One corner of a sliding gate carries an upright lever, and its pull tries to twist that corner out of the plate. Stiffen the gate's end against it; we build 12 gates a year.

Datum: the gate's centreline and its top face. The plate is 304 stainless, 12 mm thick, and reaches 185 mm to one side. On the other side a lug 90 mm long, measured along the stroke, carries it out to 226 mm. The lever stands on the lug, and 50 mm of plate is left between the lever and the plate's end. It is pulled along the stroke with 2,000 N, 279 mm above the plate. Bearing housings pass 31 mm above the plate when the gate moves. Wet sludge all round.

The lever's 558 N m reaches the gate as a twist through the lug. On 90 x 12 mm of bare plate that is about 141 MPa of shear, more than 304 stands without yielding (about 120).

A flat bar welded across the end of the plate cures it. It is 15 mm thick and 50 mm wide, filling the space between lever and plate end, so it also backs the lever's foot. Bar and plate together are 27 mm thick, and the shear falls to about 63 MPa. The housings still pass 16 mm above.

The bar is 411 mm long, from the lug's outer edge to the gate's far edge, so the twist is spread over the whole width. It is 304 to match the plate, sawn from flat with no further work.

CAD program (CadQuery, mm):

```python
"""Gate yoke. X runs along the stroke from the middle of the bar's width, Y across from the gate's centreline (the lug is at -Y), Z up from the middle of the bar's thickness; the gate's top face is at Z = -7.5."""

import cadquery as cq

GATE_W = 370
GATE_TAIL = (893, -226)
GATE_YOKE = (15, 50)


result = (
    cq.Workplane("ZX")
    .workplane(offset=GATE_TAIL[1])
    .rect(*GATE_YOKE)
    .extrude(GATE_W / 2 - GATE_TAIL[1])
)
```
